The camera of a palm-sized quadcopter needs a holder that is also the aircraft's nose and hits walls.

Datum: midway between the two front posts, on the lower plate; y points aft, z up.
- Posts: 3.5 mm across, at x = ±6.8, 15 mm high up to the upper plate.
- Camera: looks forward and 30° up. The lens is 6.8 mm across and 6 mm long, its front centred at (0, -2.2, 11.1). Behind it come a body 8 mm square and 2.7 mm deep, then a board 10 mm square.
- Propellers: 35 mm discs centred at (±25.1, 11.6), with blade tips between z = 10 and 12.5. Leave them 2 mm sideways at that height.

The camera weighs 1.7 g and sees 100 g in a crash, so 1.7 N. It should push in and out without screws. You may reach 8 mm ahead of the posts. Quantity: 4,000 a year.

A part that grips without screws and takes blows should be soft, so it is TPU, injection moulded at this volume.

Two sleeves of 3.2 mm radius slide over the posts. Their bores taper by 0.5° a side for the mould's core pins, from 3.4 mm at the top to about 3.14 mm, so they stretch over the 3.5 mm posts.

The lens bore is 6.6 mm with a bead of 6.3 mm halfway, which holds the lens by stretch. An 8.4 mm wide pocket behind it takes the lower part of the camera body and stops it turning. The camera's 10 mm board is wider than this pocket, and plain rear edges would catch its two lower corners by about 0.4 mm: they lie at y = 2.8, and the mount's back is at y = 3.2. The pocket's rear edges are therefore notched forward to y = 2.6, out to x = ±5.3 and from the lower plate up to z = 3.5, which leaves the corners about 0.2 mm in front and 0.3 mm at each side.

A full sleeve would come within about 1 mm of the propeller. At blade height everything outside x = 7.2 is therefore cut away, which leaves about 2.3 mm and bares the post's outer side.

Two ribs, 1.6 mm wide, reach 6.4 mm ahead of the posts. That is about 2.6 mm beyond the lens's foremost edge, so with the aircraft level they meet a wall first. In fast flight the nose drops: at 30° the ribs lie 0.8 mm behind the lens's front, and the sleeves' upper front edges, 2.8 mm ahead of it, guard it instead. The space under the lens is hollow to save mass.

The model, in build123d:

```python
"""Camera mount. The brief's datum lies at (0, -30.6, 2.6) here; the axes point the same way."""

import math
from build123d import *

FRONT_POST_X, FRONT_POST_Y, REAR_POST_Y = 6.8, -30.6, 31.5
POST_D = 3.5
POST_H = 15
BOTTOM_T = 1.5
BUTTON_H = 1.1
DECK = BUTTON_H + BOTTOM_T
CEILING = DECK + POST_H
POSTS = [(-FRONT_POST_X, FRONT_POST_Y), (FRONT_POST_X, FRONT_POST_Y), (0, REAR_POST_Y)]
DRAFT = 0.5
LENS_Y, LENS_Z, CAMERA_TILT, LENS_D, LENS_L, LENS_PROUD = -32.8, 13.7, 30, 6.8, 6, 0.6
HOLDER_W = 8
HOLDER_L = 2.7
HOLDER_PLAY = 0.4
NOTCH_W, NOTCH_DEEP, NOTCH_H = 10.6, 0.6, 3.5  # room for the lower corners of the camera's 10 mm board
SLEEVE_R, NOSE_BACK, SIDE_CUT_X, SIDE_CUT_Z, FACE_W, FACE_FLARE = 3.2, -27.4, 7.2, 12, 7.2, 0.6
PANEL_W, PANEL_TOP, PANEL_DEEP, PANEL_T, CHIN_LOW, CHIN_HIGH, CHIN_H = 10, 8.4, 0.8, 3.4, 8, 3.8, 4
GRIP, POST_GRIP, BEAD, BEAD_W, MOUTH = 0.2, 0.1, 0.15, 1.2, 0.3  # the seats of the lens and the posts
RIB_X, RIB_W = 7, 1.6
RIB_PROFILE = [(-33, DECK), (-35.6, DECK), (-37, 4), (-37, 4.8), (-33.6, 9.4), (-33, 9.4)]
DOWN = (Align.CENTER, Align.CENTER, Align.MAX)
CAMERA = Plane((0, LENS_Y, LENS_Z), x_dir=(1, 0, 0), z_dir=(0, -math.cos(math.radians(CAMERA_TILT)), math.sin(math.radians(CAMERA_TILT))))


def turned(profile):
    """A solid of revolution about z from corners (radius, height)."""
    with BuildPart(mode=Mode.PRIVATE) as body:
        with BuildSketch(Plane.XZ):
            with BuildLine():
                Polyline(*profile, close=True)
            make_face()
        revolve(axis=Axis.Z)
    return body.part


def soft_seat(d, length, beads):
    """A bore along z that grips a round piece, with a lead-in at each end and a bead at each of the given heights."""
    r = (d - GRIP) / 2
    rings = [corner for z in beads for corner in ((r, z - BEAD_W / 2), (r - BEAD, z), (r, z + BEAD_W / 2))]
    return turned([(0, 0), (r + MOUTH, 0), (r, MOUTH), *rings, (r, length - MOUTH), (r + MOUTH, length), (0, length)])


def post_seat():
    """The bore that grips a post: it narrows by the draft from its lead-in at the top."""
    r = (POST_D - POST_GRIP) / 2
    return turned([(0, 0), (r - POST_H * math.tan(math.radians(DRAFT)), 0), (r, POST_H - MOUTH), (r + MOUTH, POST_H), (0, POST_H)])


def lens_seat():
    return soft_seat(LENS_D, LENS_L + MOUTH, [(LENS_L + MOUTH) / 2])


def camera_face():
    """The room before the mount's face, which leans back with the camera between flared cheeks."""
    with BuildPart(mode=Mode.PRIVATE) as room:
        with BuildSketch(Plane(CAMERA.offset(-LENS_PROUD).origin, x_dir=(1, 0, 0), z_dir=CAMERA.y_dir)):
            Polygon((-FACE_W / 2, 0), (-FACE_W / 2 - 5 * FACE_FLARE, -5), (FACE_W / 2 + 5 * FACE_FLARE, -5), (FACE_W / 2, 0), align=None)
        extrude(amount=8, both=True)
    return room.part


front = FRONT_POST_Y - SLEEVE_R
outer = FRONT_POST_X + SLEEVE_R
with BuildPart() as mount:
    with BuildSketch(Plane.XY.offset(DECK)):
        with Locations(*POSTS[:2]):
            Circle(SLEEVE_R)
        with Locations((0, front)):
            Rectangle(2 * FRONT_POST_X, NOSE_BACK - front, align=(Align.CENTER, Align.MIN))
    extrude(amount=POST_H)
    add(camera_face(), mode=Mode.SUBTRACT)
    # The sleeves open toward the propellers
    with BuildSketch(Plane.XZ.offset(-FRONT_POST_Y)):
        Polygon((SIDE_CUT_X, CEILING), (SIDE_CUT_X, SIDE_CUT_Z), (outer + 1, SIDE_CUT_Z - 0.6 * (outer + 1 - SIDE_CUT_X)), (outer + 1, CEILING), align=None)
        mirror(about=Plane.YZ)
    extrude(amount=SLEEVE_R + 1, both=True, mode=Mode.SUBTRACT)
    # Sunk panel under the lens, hollow behind, with the chin window
    with BuildSketch(Plane.YZ):
        Polygon((front, DECK), (front + PANEL_DEEP, DECK), (front + PANEL_DEEP, PANEL_TOP - PANEL_DEEP), (front, PANEL_TOP), align=None)
    extrude(amount=PANEL_W / 2, both=True, mode=Mode.SUBTRACT)
    with BuildSketch(Plane.XZ.offset(-front)):
        Polygon((-CHIN_LOW / 2, DECK), (CHIN_LOW / 2, DECK), (CHIN_HIGH / 2, DECK + CHIN_H), (-CHIN_HIGH / 2, DECK + CHIN_H), align=None)
    extrude(amount=front - NOSE_BACK, mode=Mode.SUBTRACT)
    with Locations((0, front + PANEL_DEEP + PANEL_T, DECK)):
        Box(HOLDER_W + HOLDER_PLAY, SLEEVE_R + 1, PANEL_TOP - DECK, align=(Align.CENTER, Align.MIN, Align.MIN), mode=Mode.SUBTRACT)
    # Notches in the rear edges for the corners of the camera's board
    with Locations((0, NOSE_BACK - NOTCH_DEEP, DECK)):
        Box(NOTCH_W, NOTCH_DEEP + 1, NOTCH_H, align=(Align.CENTER, Align.MIN, Align.MIN), mode=Mode.SUBTRACT)
    # Bumper ribs
    for x in (-RIB_X, RIB_X):
        with BuildSketch(Plane.YZ.offset(x)):
            Polygon(*RIB_PROFILE[::-1], align=None)
        extrude(amount=RIB_W / 2, both=True)
    # Seats of the lens, its holder and the posts
    with Locations(CAMERA.offset(-LENS_L)):
        add(lens_seat(), mode=Mode.SUBTRACT)
    with Locations(CAMERA.offset(-LENS_L)):
        Box(HOLDER_W + HOLDER_PLAY, HOLDER_W + HOLDER_PLAY, 2 * HOLDER_L, align=DOWN, mode=Mode.SUBTRACT)
    with Locations(*[(x, y, DECK) for x, y in POSTS[:2]]):
        add(post_seat(), mode=Mode.SUBTRACT)

result = mount.part
```
